Could you design the steering arm that we pack with each servo, 3,000 a year? It pushes on the output spline and moves the car's steering rod.

The spline has 25 V teeth with 90° grooves, 5.9 mm across the tips and 5.5 mm at the roots. It is 3.1 mm long, and its end face is the datum. An M3 x 6 screw with a 5.6 mm head goes into that end, which is threaded 6 mm deep. The servo's case lies 4 mm below the datum and must not be touched.

The rod is fixed with 2 mm screws at 12, 16 or 20 mm from the axis. At 20 mm it pushes with 40 N either way, which is 0.8 N·m at the spline. There must be no play between arm and spline. Outdoors, dusty, -10 to 60 °C.

The V teeth settle the process: cutting 25 of them inside a blind socket is slow, while a mould core forms them every time. PA6-GF30 is stiff enough for the arm and gives a little over the spline. The socket is 0.02 mm tight on each flank, which takes out the play, and has a tapered mouth to start it.

The arm tapers from a 9 mm hub to a 5 mm tip and is 2.5 mm thick. Near the hub, 40 N × 16 mm bends a section of about 8 × 2.5 mm to some 24 MPa, well within what the nylon carries.

A 1.5 mm web rests on the spline's end, and the screw clamps it there with 4.5 mm of thread. The hub reaches down over the full 3.1 mm of spline and stays 0.9 mm off the case. It leaves 1.25 mm of wall round the teeth.

CAD program (CadQuery, mm):

```python
"""Horn. z = 0 is the face that bears on the end of the spline."""

import math
import cadquery as cq

DRAFT = 0.75
ROOT_R = 0.3  # at the foot of moulded bosses
SPLINE_D, SPLINE_H, SPLINE_TOP_H = 5.9, 27.4, 30.5  # 25-tooth servo spline with V serrations and an M3 thread
SPLINE_TEETH, SPLINE_ROOT_D, SPLINE_LAND, SPLINE_GROOVE = 25, 5.5, 0.14, 90  # the root that the finest hob reaches with V flanks
HORN_HUB_D, HORN_TIP_D, HORN_T, HORN_WEB_T = 9, 5, 2.5, 1.5
HORN_PRESS = 0.02  # its socket is this tight on each flank of the spline
HORN_HOLES, HORN_HOLE_D, HORN_CLEAR_D = (12, 16, 20), 2, 3.2


def polar(r, a):
    return r * math.cos(a), r * math.sin(a)


def spline(press=0):
    """V serrations, with a groove on +x; press makes the socket, which is tight on both flanks and clear of the roots."""
    tip, root, step = SPLINE_D / 2, SPLINE_ROOT_D / 2 + 2 * press, 2 * math.pi / SPLINE_TEETH
    lean = math.radians(SPLINE_GROOVE / 2) - step / 2
    half = lambda r: (SPLINE_LAND / 2 + (tip - r) * math.tan(lean) - press / math.cos(lean)) / r
    points = [polar(r, (k + 0.5) * step + side * half(r)) for k in range(SPLINE_TEETH) for r, side in ((root, -1), (tip, -1), (tip, 1), (root, 1))]
    return cq.Workplane("XY").polyline(points).close()


def horn_outline(h):
    reach, hub, tip = HORN_HOLES[-1], HORN_HUB_D / 2, HORN_TIP_D / 2
    lean = math.asin((hub - tip) / reach)
    across, back = math.cos(lean), math.sin(lean)
    return (
        cq.Workplane("XY", origin=(0, 0, h))
        .moveTo(-hub * back, -hub * across)
        .threePointArc((hub, 0), (-hub * back, hub * across))
        .lineTo(-reach - tip * back, tip * across)
        .threePointArc((-reach - tip, 0), (-reach - tip * back, -tip * across))
        .close()
    )


web_z = HORN_WEB_T - HORN_T
socket_h = SPLINE_TOP_H - SPLINE_H

hub = cq.Solid.makeCone(HORN_HUB_D / 2 - 0.3, HORN_HUB_D / 2 - 0.25, socket_h + web_z, pnt=cq.Vector(0, 0, -socket_h))
lead_in = cq.Solid.makeCone(SPLINE_D / 2 + 0.1, SPLINE_D / 2 - 0.4, 0.5, pnt=cq.Vector(0, 0, -socket_h))

result = (
    horn_outline(web_z)
    .extrude(HORN_T, taper=DRAFT)
    .union(cq.Workplane(obj=hub))
    .edges(cq.selectors.NearestToPointSelector((0, 0, web_z)))  # the foot of the hub
    .fillet(ROOT_R - 0.1)
    .cut(spline(HORN_PRESS).extrude(-socket_h))
    .cut(cq.Workplane(obj=lead_in))
    .faces(">Z")
    .workplane(origin=(0, 0, 0))
    .hole(HORN_CLEAR_D)
    .pushPoints([(-r, 0) for r in HORN_HOLES])
    .hole(HORN_HOLE_D)
)
```
